A stack of 50 mm lenses and spacers in an aluminium tube has to be kept from rattling. Design the piece that holds it down.

Datum is the flat land of the topmost lens, on the tube's axis. The land runs from radius 22 to 25; inside it the glass rises 3.5 mm. The tube has an internal M52 x 1 thread that reaches 11 mm above the land, and opens to 54 beyond. The tube's mouth is 42 mm above the land, so whatever turns the piece has to reach down there. UV passes through the middle on its way to the lens, and as little as possible should be cut off.

The tube warms to about 50 °C. Of the stack's height 24 mm is fused silica, and the rest is aluminium. Nothing may shed dust onto the glass. Needed: 40 a year.

I use a threaded ring, M52 x 1 outside and 46 inside, which presses on the land through an O-ring. With that bore it covers the land from radius 23 outward, 2 mm wide, and stays 1 mm clear of the curved glass. It hides none of the lens's curved part.

Six turns of thread, 6 mm, keep the ring square as it goes down, and fit well within the 11 available.

A slot 2 wide and 1.5 deep is cut across the upper face. On a ring this leaves two notches opposite each other, which a flat-bladed spanner reaches from the tube's mouth.

The ring is turned from 6061 like the tube, so both grow alike when warm and the thread neither binds nor loosens. It is threaded on a length of tube and parted off, and the notches are milled. Black anodising keeps it from throwing UV back and leaves no paint to flake.

Straight on the glass, the ring would not hold the stack when warm. The glass hardly grows, so from 20 to 50 °C the tube outgrows the stack by 24 x 30 x 0.0000225 = 0.016 mm, and a hard ring lets go. So an FKM O-ring, 47 x 1.5, lies between ring and land: turned down a third of a turn past touch, the ring squeezes it by 0.3 mm, which far outlasts the slack. The ring's top then stands 7.2 mm above the land, still within the thread. The O-ring is 50 across and the thread 50.9 inside, so it can't slide out from under the ring. FKM stands the warmth and the stray UV without crumbling.

CAD program (build123d, mm):

```python
"""Lens ring; it presses on the lens through an FKM O-ring, 47 x 1.5. Here z = 0 is the ring's underside, 1.2 above the land."""

from build123d import *

CUT = Mode.SUBTRACT


def both(size, middle=0):
    return middle - size, middle + size


def block(x, y, z, radius=0, mode=Mode.ADD, plane=Plane.XY):
    """A pad or pocket between the given limits, its upright corners rounded."""
    with BuildSketch(plane.offset(z[0])) as outline:
        with Locations(((x[0] + x[1]) / 2, (y[0] + y[1]) / 2)):
            if radius:
                RectangleRounded(x[1] - x[0], y[1] - y[0], radius)
            else:
                Rectangle(x[1] - x[0], y[1] - y[0])
    extrude(outline.sketch, z[1] - z[0], dir=plane.z_dir, mode=mode)


def outline(corners):
    """A face through corners (u, v) or (u, v, radius)."""
    with BuildSketch() as sketch:
        Polygon(*[corner[:2] for corner in corners], align=None)
        for u, v, radius in (corner for corner in corners if len(corner) == 3):
            fillet(sketch.vertices().sort_by_distance((u, v, 0))[0], radius)
    return sketch.sketch


def turned(profile, mode=Mode.ADD):
    """Revolves corners (r, z) or (r, z, radius) about z."""
    revolve(Plane.XZ * outline(profile), Axis.Z, mode=mode)


with BuildPart() as piece:
    turned([(23, 0), (26, 0), (26, 6), (23, 6)])
    block(both(30), both(1), (4.5, 6), mode=CUT)

result = piece.part
```
